A battery module has two RJ45 sockets, an address switch and a reset button on a small board behind its rear wall. The board needs a support that goes in with it after the cells.

Datum: x = 0 at the board's middle, y = distance inward from the wall's inner face, z = 0 at the board's underside.
- Board: 100 × 44 mm, level, from y 0.8 to 44.8, with soldered pins underneath. M3 holes at x ±45, y 10.8 and x ±33, y 26.8.
- Wall: 4.5 mm holes at x ±35, z −16, screwed from outside. Above z = 0 the ports' windows take up the wall.
- Cell rows below come within 15 mm of the wall. Their live links begin at y 34.8, with tops at z −11.9; the support may not reach over them.
- On one side, vent slots begin 59 mm from the middle.
- Allow 30 N for pushing in a plug, at z 8.5.
- Dry air, 4,500 a year.

The board lies level and the wall stands upright, so an angle joins them. Laser-cut and bent from 1.5 mm galvanised sheet, it needs one fold and no coating.

The leg points down, because the sockets need the wall above. It carries pressed-in M4 nuts in 5.4 mm holes, so that the screws can be driven from outside when the cells block the inside.

The shelf is 32 mm deep. That takes in all four board fixings but stops 2.8 mm short of the live links; the board overhangs it by 12.8 mm. The shelf's top lies 4.5 mm under the board, which leaves room for the soldered pins. Four 4.2 mm holes take pressed-in M3 standoffs.

A plug pushes 24.5 mm above the wall screws. Beside their two holes 93 mm of the 104 mm long leg remains: 30 × 24.5 / (93 × 1.5² / 6) = 21 MPa, far below the steel's yield.

The model, in FreeCAD:

```python
"""Port bracket. Screwed inside the rear wall (y = 0), with y pointing outward; the underside of its shelf lies at z = 0, 6 below the board's."""

import math

import FreeCAD as App
import Part
from FreeCAD import Vector

DEPTH = 365
SKIN = 1.2
PLATE = 1.5
BATTERY_INSET = 2
BATTERY_Y = DEPTH / 2 - BATTERY_INSET
CLINCH = {3: (4.2, 6.3, 1.5), 4: (5.4, 7.9, 2), 6: (8.7, 11, 4)}  # hole, body, height
STANDOFF_D = 4.2
BMS_STANDOFF = 6
PORT_Y = BATTERY_Y - 24
PORT_Z = 153
PORT_BOARD = (100, 44)
PORT_POSTS = [(-45, 12), (45, 12), (-33, -4), (33, -4)]
PORT_SHELF, PORT_LEG, PORT_SCREWS, PORT_SCREW_Z = 32, 18, 70, 137


def bent(t, shelf, leg, x):
    """The section at x of a sheet folded down at the wall, with an inside radius of one thickness."""
    def p(y, z):
        return Vector(x, y, z)

    def bend(r):
        d = r * math.sqrt(0.5)
        return Part.Arc(p(-2 * t, r - t), p(d - 2 * t, d - t), p(r - 2 * t, -t)).toShape()

    return Part.Face(Part.Wire([
        Part.makeLine(p(-shelf, t), p(-2 * t, t)),
        bend(2 * t),
        Part.makeLine(p(0, -t), p(0, t - leg)),
        Part.makeLine(p(0, t - leg), p(-t, t - leg)),
        Part.makeLine(p(-t, t - leg), p(-t, -t)),
        bend(t),
        Part.makeLine(p(-2 * t, 0), p(-shelf, 0)),
        Part.makeLine(p(-shelf, 0), p(-shelf, t)),
    ]))


def pierce(sheet, d, places, normal, depth=3):
    """Cuts round holes through the sheet at these places."""
    return sheet.cut([Part.makeCylinder(d / 2, 2 * depth, place - normal * depth, normal) for place in places])


width = PORT_BOARD[0] + 4
posts = [Vector(x, y + PORT_Y - BATTERY_Y + SKIN, 0) for x, y in PORT_POSTS]
screws = [Vector(x, 0, PORT_SCREW_Z - PORT_Z + BMS_STANDOFF) for x in (-PORT_SCREWS / 2, PORT_SCREWS / 2)]

bracket = bent(PLATE, PORT_SHELF, PORT_LEG, -width / 2).extrude(Vector(width, 0, 0))
bracket = pierce(bracket, STANDOFF_D, posts, Vector(0, 0, 1))
bracket = pierce(bracket, CLINCH[4][0], screws, Vector(0, 1, 0))

result = bracket
Part.show(result)
```
